Fingers turn this ring to focus a camera adapter: in under one turn it must move a 2.5 mm radial pin, whose end lies 17 mm from the axis, through 5 mm along the axis, centred 6.6 mm above the ring's lower face. From that face, it turns on a 30.9 mm tube; a fixed 2 mm stop pin, 19.1 mm from the axis on the moving pin's side, stands 1.6 mm up into it and must end the travel both ways under 1 N m without loading the moving pin; a washer of 39.6 mm diameter rests on it at 13.8 mm, a fixed skirt of 39.8 mm reaches down to 15.3 mm, and a fixed 42 mm collar lies at 23.3 mm. We need 3,000 a year, light, at most 50 mm across, for indoor use with ethanol wiping.

A helical groove of 6 mm lead in the bore gives the 5 mm in 300 degrees. It is 2.6 mm wide, 0.1 over the pin, and 1.7 mm deep, 0.2 beyond the pin's end. It runs out through 1.8 mm chamfers at both ends of the bore, so the ring can be wound on over the pin.

An arc groove in the lower face, 2.2 mm wide and 2 mm deep, meets the stop pin at its ends: 1 N m at 19.1 mm is 52 N.

The ring is turned from 6061-T6, which is light, then fluted on a mill and black anodised. The bore is 31 mm. A 40 mm recess above 13.8 mm takes the washer and clears the skirt.

Outside it is 44 mm by 23 mm, 0.3 mm short of the collar. Bevels bring the ends down to the collar's 42 mm. The 24 flutes are only 0.5 mm deep and leave 1.5 mm of wall over the recess.

The model, in build123d:

```python
"""Focus ring."""

from math import degrees, radians, sqrt, tan
from build123d import *

BODY_D = 42
EDGE = 0.2                                      # break on turned edges
FREE_PLAY = 0.1                                 # the ring's journal and cam, with room for the anodising
CLEAR = 0.2                                     # between pieces that only pass each other
PORT_L = 5
FLANGE_H = 7.5
JOURNAL_D = 31                                  # bore, which turns on the guide tube
NECK_L = 4.5
PILOT_L = 2
RING_D, RING_H, RING_GAP = 44, 23, 0.3
BEVEL_ANGLE = 30
FLUTES, FLUTE_R, FLUTE_DEPTH, FLUTE_START = 24, 3, 0.5, 10
RECESS_D = 40                                   # runs round the collar's skirt
CAM_LEAD, CAM_DEPTH = 6, 1.7                    # one right-hand cam groove
CAM_MOUTH = 1.8                                 # chamfers that trim the groove's ends
FOCUS_TURN, STOP_R, STOP_DEPTH = 300, 19.1, 2   # arc groove in the lower face, for the stop pin
COLLAR_H = 8
SEAT_DEPTH = 8
FLOOR_T = 1.5
C_FLANGE_FOCAL = 17.526
INSERT_H = 8.4
RATIO = 0.5                                     # 1 - lens-to-sensor distance / focal length, at mid travel
LENS_T = 6.5
LENS_F = 75
LENS_BACK_F = 71.8
CROWN_R = 46.5
APERTURE = 16
LENS_SEAT = 11
FOLLOWER_D = 2.5
FOLLOWER_AT = 8.5                               # above the carrier's foot
STOP_D = 2
WASHER_T = 0.5
WAVE_GAP = 1
CAM_W = FOLLOWER_D + FREE_PLAY
STOP_W = STOP_D + CLEAR
STOP_ARC = FOCUS_TURN - degrees(CLEAR / STOP_R)
BEVEL_H = (RING_D - BODY_D) / 2 / tan(radians(BEVEL_ANGLE))
FLUTE_AT = RING_D / 2 - FLUTE_DEPTH + FLUTE_R
CROWN_SAG = CROWN_R - sqrt(CROWN_R**2 - APERTURE**2 / 4)
FLANGE_Z = PORT_L + FLANGE_H
RING_Z = FLANGE_Z + WASHER_T
COLLAR_Z = RING_Z + RING_H + RING_GAP
FLOOR_Z = COLLAR_Z + COLLAR_H - SEAT_DEPTH
TUBE_Z = FLOOR_Z - FLOOR_T
NECK_Z = TUBE_Z - PILOT_L
SKIRT_Z = NECK_Z - NECK_L
STEP_Z = SKIRT_Z - WAVE_GAP - WASHER_T
SHOULDER_Z = FLOOR_Z + INSERT_H
LENS_Z = round(SHOULDER_Z + C_FLANGE_FOCAL - LENS_F * (1 - RATIO) + LENS_F - LENS_BACK_F - LENS_T, 1)
CARRIER_Z = LENS_Z + CROWN_SAG - LENS_SEAT
FOLLOWER_Z = CARRIER_Z + FOLLOWER_AT
UP = (Align.CENTER, Align.CENTER, Align.MIN)


def half_section(outline):
    """Half section of a turned piece, from its corners: (diameter, z) or (diameter, z, chamfer)."""
    with BuildSketch(Plane.XZ) as section:
        Polygon(*[(d / 2, z) for d, z, *_ in outline], align=None)
        for d, z, *size in outline:
            if size:
                chamfer(section.vertices().sort_by_distance((d / 2, z, 0))[0], size[0])
    return section.sketch


step = STEP_Z - RING_Z
with BuildPart() as groove:
    with BuildLine():
        helix = Helix(CAM_LEAD, CAM_LEAD, JOURNAL_D / 2)
    with BuildSketch(Plane.XZ), Locations((JOURNAL_D / 2, 0)):
        Rectangle(2 * CAM_DEPTH, CAM_W)
    sweep(path=helix, is_frenet=True)
with BuildPart() as ring:
    revolve(half_section([
        (JOURNAL_D, 0, CAM_MOUTH), (BODY_D, 0), (RING_D, BEVEL_H), (RING_D, RING_H - BEVEL_H), (BODY_D, RING_H),
        (RECESS_D, RING_H, EDGE), (RECESS_D, step), (JOURNAL_D, step, CAM_MOUTH)]), Axis.Z)
    with PolarLocations(FLUTE_AT, FLUTES, FLUTE_START):
        Cylinder(FLUTE_R, RING_H, align=UP, mode=Mode.SUBTRACT)
    with Locations([(0, 0, FOLLOWER_Z - RING_Z + turn * CAM_LEAD) for turn in range(-2, 2)]):
        add(groove.part, mode=Mode.SUBTRACT)
    # Stop groove: its ends meet the pin in the base, so that the cam takes no stop load
    with BuildSketch():
        SlotArc(CenterArc((0, 0), STOP_R, -STOP_ARC / 2, STOP_ARC, mode=Mode.PRIVATE), STOP_W)
    extrude(amount=STOP_DEPTH, mode=Mode.SUBTRACT)

result = ring.part
```
